- **Job:** the swinging half of a pair of hair-cutting shears. It carries one blade and the thumb.
- **Datum:** pivot axis; x toward the thumb, y toward the cutting edge, z outward from the plane where the blades meet.
- **Fixed blade:** the edges cross at one point, from x = -6 to the tip at -57, where each passes the centre line by 0.6 mm when shut.
- **Pivot screw:** 3.97 mm journal. Its head, 7 mm across and 0.6 mm high, has its bearing face at z = 2.2, with a 7 × 0.25 mm washer under it. The head may not stand proud.
- **Rubber stop:** sits at x = 70, y = 3.2, facing -y with a 5° lean. Its 2.05 mm stem, with 2.2 mm barbs that grip the hole, is 6.9 mm long and ends flush with the wall of the thumb opening.
- **Thumb:** up to 18 mm thick, centred at x = 63, y = 18.
- **Loads:** 100 N at the thumb, and up to 1,200 N sideways at the pivot if the heel jams.
- **Making:** 100 mm grinding wheels; no bending by hand.
- **Quantity:** 10,000 a year, used wet and disinfected daily.

The pivot sets the thickness. With the head's face at 2.2 mm and the head 0.6 mm high, a land of 2.8 mm brings it flush. The recess is 7.3 mm wide and 0.85 mm deep, for head and washer. About 1.7 mm of the 4 mm bore is left to bear: 1,200 / (4 × 1.7) is about 175 MPa, which hardened stainless 420 carries.

The half is forged in one piece, parted on the blade plane, then milled, drilled, hardened and ground. A ground bow of 0.25 mm and a shallow hollow make the edges meet at a single point.

The handle is 5.6 mm thick. Its shank is slimmest about 35 mm back: 100 N × 30 mm / 9 mm³ is about 330 MPa. A jam at the tip puts nearly 1,000 MPa on the blade's thin end, to be tested. The thumb opening is 23.4 × 19.8 mm at its narrowest.

For the stop, a spot-faced seat and a 2 mm hole run through the boss into the opening, with a 2.5 mm lead-in.

The model, in FreeCAD:

```python
"""Thumb half."""

import FreeCAD as App
import Part
from FreeCAD import Vector
from math import cos, degrees, radians, sin, sqrt, tan

THICK = 2.8  # of the pivot land; the handles are twice this
DRAFT = 7  # for the forging dies
TIP_X, HEEL_X, PLUNGE_R = -57, -6, 2
EDGE_TIP_Y, EDGE_HEEL_Y, EDGE_R = 0.6, 4.3, 750
EDGE_ANGLE, EDGE_ROUND = 50, 2.5  # the lip that rolls into the cutting edge, which the set thins to 42 degrees midway
FACE_ANGLE, FACE_R, FACE_ARC = 20, 70, 9  # the convex face behind the lip
HOLLOW_R, HOLLOW_Y, HOLLOW_TO = 50, -0.4, 8  # cut by the rim of a 100 mm wheel
RIDE_LINE = 0.7  # the track that the hollow leaves along the edge, narrowed midway by the set
SET, SET_FROM, SET_AT = 0.25, -58, -30
RIDE_FROM, RIDE_R, RELIEF = 10, 11.5, 0.3  # the halves bear on this half-moon, and clear each other behind it
RAMP_X, RAMP_SKEW, RAMP_R = 25.7, 35, 4
LEVELS = [(0, 0), (0.35, 0.04), (0.65, 0.17), (0.86, 0.4), (0.96, 0.68), (1, 1)]
BLADE = [(12, -5, 0.3), (3, -5, 0.3), (-6, -4.8, 0.3), (-20, -4.3, 0.3), (-35, -3.4, 0.3), (-48, -2.2, 0.2),
         (-53, -1.7, 0.2), (-55.7, -1.4, 0.2), (-56.7, -1, 0.1), (-57.1, -0.2, 0.1), (-56.7, 0.6, 0.1), (-55.7, 1, 0.2),
         (-53, 1.4, 0.2), (-48, 1.9, 0.2), (-35, 3, 0.3), (-20, 4, 0.3), (-6, 4.6, 0.3), (3, 4.9, 0.3), (12, 5, 0.3)]
CROTCH = [(24.5, 0.4, 0.9), (21, -1.8, 0.7), (18, -3.8, 0.5), (15, -4.8, 0.4)]
THUMB_HANDLE = (
    (17, 5.4, 0.5), (26, 7.1, 1.2), (32.5, 8.9, 1.5), (38.5, 11.1, 1.5), (45, 14, 1.6),  # shank
    (48.4, 17.4, 1.3), (50.4, 21, 0.9), (55, 27.1, 0.7), (61, 30.2, 0.6), (67.4, 30.4, 0.6),  # ring
    (72.5, 28, 0.6), (76, 22.5, 0.6), (76.1, 15.8, 0.7), (74.2, 9.1, 0.7),
    (73.8, 6.9, 0.6), (74, 4.7, 0.4), (73.2, 3.6, 0.4), (70, 3, 0.3), (66.6, 2.8, 0.4), (64.7, 4.3, 0.5),  # bumper boss
    (62, 4.9, 0.6), (56.7, 5.8, 0.7), (52.3, 7.6, 1.1), (46, 8.4, 1.6), (36, 5.8, 1.4), (29, 2.9, 1.3))  # shank
THUMB_RING = ((63.2, 17.8), (11.7, 9.9), 36, 0.5)
BORE_D = 4
HEAD_H = 0.6
WASHER_T = 0.25
RECESS_D, RECESS_DEPTH = 7.3, HEAD_H + WASHER_T  # the head lies flush
BUMPER_AT, BUMPER_LEAN = (70, 3.2), 5
SEAT_D, STEM_HOLE_D, STEM_HOLE_DEPTH, STEM_LEAD_IN_D = 10, 2, 9, 2.5
REACH = 100  # a cut this long runs clear of the piece
BOW = [(SET_FROM, 0), (SET_AT, 2 * SET), (RIDE_FROM, 0)]

# centre of the cutting edge's arc
chord = Vector(HEEL_X - TIP_X, EDGE_HEEL_Y - EDGE_TIP_Y, 0)
drop = sqrt(EDGE_R ** 2 - (chord.Length / 2) ** 2) / chord.Length
EDGE_CX = (TIP_X + HEEL_X) / 2 + drop * chord.y
EDGE_CY = (EDGE_TIP_Y + EDGE_HEEL_Y) / 2 - drop * chord.x


def closed_spline(points, run):
    """The closed curve that passes each point at its place in the run."""
    curve = Part.BSplineCurve()
    curve.interpolate(Points=points, PeriodicFlag=True, Parameters=run)
    return curve.toShape()


def outline(rows, z, share):
    """A half's outline at height z: drafted, and rolled in toward the face."""
    points = [Vector(x, y, 0) for x, y, roll in rows]
    run = [0.0]
    for point, following in zip(points, points[1:] + points[:1]):
        run.append(run[-1] + point.distanceToPoint(following))
    widest = closed_spline(points, run)
    moved = []
    for (x, y, roll), along in zip(rows, run):
        way = widest.tangentAt(along)
        inset = z * tan(radians(DRAFT)) + roll * share
        moved.append(Vector(x + way.y * inset, y - way.x * inset, z))
    return Part.Wire([closed_spline(moved, run)])


def make_body(handle, ring):
    """Blade, shank and ring, all at the handle's thickness."""
    (x, y), (long, short), slant, flare = ring
    rows = [*BLADE, *handle, *CROTCH]
    outside = Part.makeLoft([outline(rows, THICK * up, share) for up, share in LEVELS], True, False, False, 8)
    rings = []
    for up, share in LEVELS:
        grow = THICK * up * tan(radians(DRAFT)) + flare * share
        center = Vector(x, y, THICK * up)
        ellipse = Part.Wire([Part.Ellipse(center, long + grow, short + grow).toShape()])
        rings.append(ellipse.rotated(center, Vector(0, 0, 1), slant))
    body = outside.cut(Part.makeLoft(rings, True, False, False, 8))
    return body.fuse(body.mirror(Vector(0, 0, 0), Vector(0, 0, 1)))


def arc_step(radius, start, end):
    """How far a clockwise arc goes, from the edge toward the back, as its heading turns from start to end."""
    a, b = radians(start), radians(end)
    return Vector(0, radius * (sin(b) - sin(a)), radius * (cos(b) - cos(a)))


def arc(point, radius, start, end):
    """The clockwise arc from the point, as its heading turns from start to end."""
    middle = point + arc_step(radius, start, (start + end) / 2)
    return Part.Arc(point, middle, point + arc_step(radius, start, end)).toShape()


def outer_relief():
    """All that lies over the blade's outer face, along the edge from the plunge to past the tip."""
    edge = Vector(EDGE_CX, EDGE_CY + EDGE_R, 0)
    low = edge + Vector(0, PLUNGE_R * cos(radians(EDGE_ANGLE)), -PLUNGE_R * sin(radians(EDGE_ANGLE)))
    lip_end = edge + arc_step(EDGE_ROUND, EDGE_ANGLE, FACE_ANGLE)
    face_end = lip_end + arc_step(FACE_R, FACE_ANGLE, FACE_ANGLE - FACE_ARC)
    rest = Part.makePolygon([
        face_end,
        Vector(EDGE_CX, face_end.y, 3 * THICK),
        Vector(EDGE_CX, low.y + THICK, 3 * THICK),
        Vector(EDGE_CX, low.y + THICK, low.z + THICK),
        low,
        edge,
    ])
    profile = Part.Wire([
        arc(edge, EDGE_ROUND, EDGE_ANGLE, FACE_ANGLE),
        arc(lip_end, FACE_R, FACE_ANGLE, FACE_ANGLE - FACE_ARC),
        *rest.Edges,
    ])
    relief = Part.Face(profile).revolve(Vector(EDGE_CX, EDGE_CY, 0), Vector(0, 0, 1), degrees(REACH / EDGE_R))
    relief = relief.common(Part.makeBox(REACH, REACH, REACH, Vector(HEEL_X - REACH, -REACH / 2, -REACH / 2)))
    heel = max(relief.Faces, key=lambda face: face.CenterOfMass.x)
    plunge = [edge for edge in heel.Edges if edge.CenterOfMass.z < THICK]
    plunge.sort(key=lambda edge: edge.CenterOfMass.y)
    return relief.makeFillet(PLUNGE_R, plunge[:3])


def inner_relief(z):
    """All that lies under height z, from the tip to the ramp that leads into the handle."""
    start = Vector(0, -REACH, z)
    middle = Vector(RAMP_R * sin(radians(45)), -REACH, z - RAMP_R + RAMP_R * cos(radians(45)))
    end = Vector(RAMP_R, -REACH, z - RAMP_R)
    rest = Part.makePolygon([
        end,
        Vector(RAMP_R, -REACH, z - 2 * RAMP_R),
        Vector(RAMP_R - REACH, -REACH, z - 2 * RAMP_R),
        Vector(RAMP_R - REACH, -REACH, z),
        start,
    ])
    profile = Part.Wire([Part.Arc(start, middle, end).toShape(), *rest.Edges])
    relief = Part.Face(profile).extrude(Vector(0, 2 * REACH, 0))
    return relief.rotated(Vector(0, 0, 0), Vector(0, 0, 1), RAMP_SKEW).translated(Vector(RAMP_X, 0, 0))


def beside_edge(x, inward):
    """The y at x of the arc that runs so far inside the cutting edge."""
    return EDGE_CY + sqrt((EDGE_R - inward) ** 2 - (x - EDGE_CX) ** 2)


def make_bow(y):
    """The curve of the set, in the upright plane at y."""
    bow = Part.BezierCurve()
    bow.setPoles([Vector(x, y, z) for x, z in BOW])
    return bow.toShape()


def hollow_bottom():
    """Along the blade: as deep under the bow as leaves the ride line, then running out before the ride."""
    along = [point for point in make_bow(0).discretize(13) if point.x < HEEL_X]
    return [*((point.x, point.z + (beside_edge(point.x, RIDE_LINE) - HOLLOW_Y) ** 2 / (2 * HOLLOW_R))
              for point in along), (HOLLOW_TO, 0)]


def make_half(handle, ring):
    # inner face, and the relief behind the ride
    inner = (
        inner_relief(RELIEF)
        .cut(Part.makeCylinder(RIDE_R, THICK))
        .cut(Part.makeBox(REACH, REACH, THICK, Vector(-REACH, -REACH / 2, 0)))
        .removeSplitter()
    )
    # the set
    under = Part.makePolygon([
        Vector(RIDE_FROM, -REACH, 0),
        Vector(RIDE_FROM, -REACH, -THICK),
        Vector(SET_FROM, -REACH, 0),
    ])
    bowed = Part.Face(Part.Wire([make_bow(-REACH), *under.Edges])).extrude(Vector(0, 2 * REACH, 0))
    # the hollow
    points = [Vector(x, HOLLOW_Y + HOLLOW_R + height, -HOLLOW_R) for x, height in hollow_bottom()]
    bottom = Part.BSplineCurve()
    bottom.interpolate(points)
    rest = Part.makePolygon([
        points[-1],
        Vector(HOLLOW_TO, HOLLOW_Y, -HOLLOW_R),
        Vector(SET_FROM, HOLLOW_Y, -HOLLOW_R),
        points[0],
    ])
    hollow = Part.Face(Part.Wire([bottom.toShape(), *rest.Edges])).revolve(
        Vector(0, HOLLOW_Y, -HOLLOW_R), Vector(1, 0, 0), 180)
    return make_body(handle, ring).cut(inner).cut(outer_relief()).cut(bowed).cut(hollow)


half = (
    make_half(THUMB_HANDLE, THUMB_RING)
    .cut(Part.makeCylinder(BORE_D / 2, REACH, Vector(0, 0, -REACH / 2)))
    .cut(Part.makeCylinder(RECESS_D / 2, REACH, Vector(0, 0, THICK - RECESS_DEPTH)))
)

# the bumper's spot-faced seat, and the hole through into the ring
lean = radians(BUMPER_LEAN)
seat = Vector(*BUMPER_AT, 0)
outward = Vector(sin(lean), -cos(lean), 0)
inward = Vector(-sin(lean), cos(lean), 0)
half = (
    half.cut(Part.makeCylinder(SEAT_D / 2, REACH, seat, outward))
    .cut(Part.makeCylinder(STEM_HOLE_D / 2, STEM_HOLE_DEPTH, seat, inward))
    .cut(Part.makeCone(STEM_LEAD_IN_D / 2, 0, STEM_LEAD_IN_D / 2, seat, inward))
)

result = half
Part.show(result)
```
